Design the ring that joins motor and tyre in a delivery robot's hub-drive wheel. From the wheel's middle plane, a magnet ring of 123.94 mm outside diameter and 24 mm length, with its own steel back, is bonded inside; a tyre of 140.06 mm bore and 45 mm width is bonded outside; and a bearing cover closes each side, seating 18.5 mm out with a 123.9 mm spigot 2.5 mm long and six M4 × 12 screws on a 132 mm circle through 4 mm of cover. The magnets run 0.6 mm from the stator, the motor peaks at 12 N m, and one wheel may carry 350 N, half the loaded robot. Floors are indoor but sometimes wet, and two wheels a robot make 600 a year.

The 0.6 mm air gap decides the process. The bore locates both the magnets and the covers' spigots, so I turn bore and outside in one chucking, from aluminium tube, and then face the ring to its 37 mm width. The magnet ring has its own steel back, so the rim need not be magnetic and can be light.

It is 140 mm outside and 124 mm inside. The 8 mm wall puts the 132 mm screw circle exactly in its middle, with 2 mm of metal on each side of an M4 thread. Six threads enter from each face, 10 mm deep; the screws use 8 mm of that. Even with their drill points, opposite holes stay more than 10 mm apart.

The bonds are hardly loaded: 12 N m at a radius of 70 mm is 171 N, spread over some 16,000 mm² of tyre seat. Edges are broken by 0.5 mm, which leads in the covers, magnets and tyre.

CAD program (CadQuery, mm):

```python
"""Wheel rim."""

import math
import cadquery as cq

RIM_D = 140
RIM_BORE = 124
RIM_W = 37
HUB_SCREW_PCD = 132
HUB_SCREWS = 6
SIDES = (1, -1)


def tan(degrees):
    return math.tan(math.radians(degrees))


PITCH = {3: 0.5, 4: 0.7, 5: 0.8, 6: 1, 8: 1.25, 10: 1.5}


def tapped_hole(d, deep):
    """Runs along +z, and ends in the point of its drill."""
    r = round(d - PITCH[d] + 0.01, 1) / 2
    more = 3 * PITCH[d]
    return (
        cq.Workplane("XZ")
        .polyline([
            (0, 0),
            (d / 2, 0),
            (d / 2, deep),
            (r, deep),
            (r, deep + more),
            (0, deep + more + r / tan(59)),
        ])
        .close()
        .revolve(360, (0, 0, 0), (0, 1, 0))
    )


HUB_TAP, RIM_EDGE = 10, 0.5

end = RIM_W / 2
rim = (
    cq.Workplane("XY", origin=(0, 0, -end))
    .circle(RIM_D / 2)
    .circle(RIM_BORE / 2)
    .extrude(RIM_W)
    .edges("%CIRCLE")
    .chamfer(RIM_EDGE)
)

hub_tap = tapped_hole(4, HUB_TAP).val()
for s in SIDES:
    face = cq.Plane(origin=(0, 0, -s * end), xDir=(1, 0, 0), normal=(0, 0, s))
    rim = rim.cut(
        cq.Workplane(face)
        .polarArray(HUB_SCREW_PCD / 2, 0, 360, HUB_SCREWS)
        .eachpoint(lambda spot: hub_tap.moved(spot), useLocalCoordinates=True)
    )

result = rim
```
